This part stands on a robot's equipment shelf. It holds a forward camera and carries the top of the front cover.

- Datum: shelf top, centre line, and the plane of the camera's back.
- Shelf holes for M6: 70 mm to each side, 31 mm behind the plane.
- Camera: two M3 screws, 45 mm apart, 173 high.
- Front cover: two 4.2 mm screws, 78 mm to each side, 187 high. The cover's height must be adjustable by 3 mm up and down.
- A bracket for a second camera, 72 mm wide, joins the front face between heights 62 and 101.
- Loads: a cover of up to 4 kg, and a hand pushing on it with 100 N.
- Dry interior, 1,000 a year.

The camera and the cover both need one upright face, fixed to a level shelf. An angle folded once from 4 mm S235 gives that, with no weld of its own: 184 mm wide, 201 mm high, with a 45 mm foot turned back over the shelf's holes.

The cover's screws pass through upright slots, 5.2 mm wide and 11.2 mm tall. They give the 3 mm each way, and the camera does not move when the cover is set. A window of 130 × 44 mm lies between the camera and its neighbour's bracket.

That window leaves 54 mm of sheet. A 100 N push acts 72 mm above its lower edge: 7.2 N m on 144 mm³, or 50 MPa. At the fold the full width takes 18.7 N m with 38 MPa. Both are far below yield, so the face springs back after a push. It does not stay steady during one: with 981 mm⁴ at full width and 288 mm⁴ beside the window, the face tilts the camera by 0.6°, and the foot, which can lift as far back as its screws, adds 0.2°. The camera is therefore calibrated with the cover on and no hand against it.

The part in OpenSCAD (millimetres):

```openscad
/* Mast, where it stands in the robot. Origin: on the floor, under the middle of the drive axle; the front is toward -y.
The shelf's top lies at z = 613, the plane of the camera's back at y = -433, and the centre line at x = 0. */

$fn = 96;

EYE_Z = 786;
SHEET = 4;  // a sheet that is tapped M4 is 4 thick
SHELF_Z = 609;
MAST_Y = -433;
BROW_SCREWS = [[78, 800], [-78, 800]];
MAST_SCREWS = [[70, -402], [-70, -402]];
BROW_PLAY = 6;
CAMERA_SCREW_X = 22.5;
CLEAR_M3 = 3.4;
CLEAR_M4 = 4.5;
CLEAR_M6 = 6.6;

SHELF_TOP = SHELF_Z + SHEET;
MAST_X = 92;  // half width
MAST_TOP = 814;
FOOT_Y = -388;  // rear edge of the foot
BEND_R = SHEET;  // inside radius
eps = 0.1;

function arc(centre, r, from, to, steps = 24) =
    [for (k = [0:steps]) let (a = from + (to - from) * k / steps) centre + r * [cos(a), sin(a)]];

// The section of the bent sheet, as (y, z).
module section() {
    bend = [MAST_Y + SHEET + BEND_R, SHELF_TOP + SHEET + BEND_R];
    polygon(concat(
        [[FOOT_Y, SHELF_TOP]],
        arc(bend, BEND_R + SHEET, 270, 180),
        [[MAST_Y, MAST_TOP], [MAST_Y + SHEET, MAST_TOP]],
        arc(bend, BEND_R, 180, 270),
        [[FOOT_Y, SHELF_TOP + SHEET]]
    ));
}

module rounded_rectangle(size, r) {
    offset(r = r)
        square([size[0] - 2 * r, size[1] - 2 * r], center = true);
}

module upright_slot(play, d) {
    hull()
        for (side = [-1, 1])
            translate([0, side * play / 2])
                circle(d = d);
}

// The openings in the upright, as (x, z).
module upright_openings() {
    for (side = [-1, 1])
        translate([side * CAMERA_SCREW_X, EYE_Z])
            circle(d = CLEAR_M3);

    // for the driver and the leads
    translate([0, 750])
        rounded_rectangle([130, 44], 12);

    for (p = BROW_SCREWS)
        translate(p)
            upright_slot(BROW_PLAY, CLEAR_M4 + 0.7);
}

difference() {
    translate([-MAST_X, 0, 0])
        rotate([90, 0, 90])
            linear_extrude(height = 2 * MAST_X)
                section();

    for (p = MAST_SCREWS)
        translate([p[0], p[1], SHELF_TOP - eps])
            cylinder(d = CLEAR_M6, h = SHEET + 2 * eps);

    translate([0, MAST_Y + SHEET + eps, 0])
        rotate([90, 0, 0])
            linear_extrude(height = SHEET + 2 * eps)
                upright_openings();
}
```
